Five belt rollers on a winding head must stand 20 mm off the face of an aluminium bar, to line up with two others on the far face of a 20 mm thick part behind it. Each needs a distance piece between the bar and the roller's axle.

From the bar's face, the axle's foot sits at 20 mm and the belt's middle at 35 mm. One M6 screw passes through everything, tightened to about 9 kN. The foot is a 19 mm disc with the screw 3 mm off its centre, and it is turned about the screw to tension the belt. The belt pulls sideways with up to 450 N. The yearly need is 300.

This is a plain sleeve, turned from aluminium bar: 20 mm long, 15 mm outside, with a 6.6 mm bore for the M6 screw and 0.5 mm chamfers.

The belt tries to tip it. At the bar's face the moment is 450 × 35 = 15.8 N m. After the chamfers the end face is a ring of 14 by 7.6 mm, with 109 mm² of area and a section modulus of 246 mm³. A 9 kN screw keeps that ring closed up to 9,000 × 246/109 = 20 N m, so the joint does not gape.

A wider sleeve would gain little at the roller. The off-centre foot reaches only 6.5 mm past the screw on its short side, which is already inside the sleeve's edge.

Clamping presses with 9,000/109 = 83 MPa and the belt adds 64 MPa at the edge. Together that is well below the yield of 6061-T6, so steel is not needed. The length matters most, since it puts the belt in line.

The model, in FreeCAD:

```python
"""Idler spacer."""

import FreeCAD as App
import Part
from FreeCAD import Vector

SLIDE_T = 20


def sleeve(bore, outside, z0, z1, chamfer=0.3):
    base = Vector(0, 0, z0)
    body = Part.makeCylinder(outside / 2, z1 - z0, base)
    body = body.cut(Part.makeCylinder(bore / 2, z1 - z0, base))
    rims = [e for e in body.Edges if isinstance(e.Curve, Part.Circle)]
    return body.makeChamfer(chamfer, rims)


result = sleeve(6.6, 15, 0, SLIDE_T, 0.5)
Part.show(result)
```
